A rubber shaft seal in a small linear bushing needs a stiff back. This part provides it.

- It centres the seal in a sleeve mouth of 14.9 mm diameter.
- The rubber is moulded onto it and must stay bonded. The seal's snap bead, 15.75 mm across, stands just in front of it and needs backing while it is squeezed into the sleeve.
- Behind it lies a split steel ring with a 13.8 mm bore. The seal is pushed in until this part meets that ring.
- A plastic cage nose of 12.8 mm diameter ends close behind the seal and must not touch this part.
- The whole seal is only 1.35 mm high.
- Grease and dust, -10 to +70 °C; no load once fitted.
- Two per bushing, 400,000 a year.

A flat ring does everything asked here, so it is pierced and blanked from 0.3 mm DC01 sheet. Mild steel is enough, since the only real load is the push during fitting.

- Outside diameter 14.8 mm leaves 0.05 mm a side in the mouth, which centres the seal without jamming.
- The 13.2 mm bore clears the cage nose by 0.2 mm a side.
- The rim between them is 0.8 mm wide, more than twice the thickness, so it blanks without twisting. It overlaps the split ring behind by 0.5 mm a side, so steel meets steel when the seal is pushed home.
- At 0.3 mm thick it leaves most of the seal's height to the rubber.
- After tumbling it is phosphated and then coated with a rubber-to-metal bonding agent for nitrile rubber. The phosphate gives the agent its grip on the steel, and the agent bonds the rubber during moulding; phosphate alone would not hold it.

The model, in OpenSCAD:

```openscad
// Seal washer.

$fn = 96;

mouth_d = 14.9;
washer_d = mouth_d - 0.1;
washer_bore = 13.2;
washer_t = 0.3;

eps = 0.01;

module washer() {
    difference() {
        cylinder(d = washer_d, h = washer_t);
        translate([0, 0, -eps])
            cylinder(d = washer_bore, h = washer_t + 2 * eps);
    }
}

washer();
```
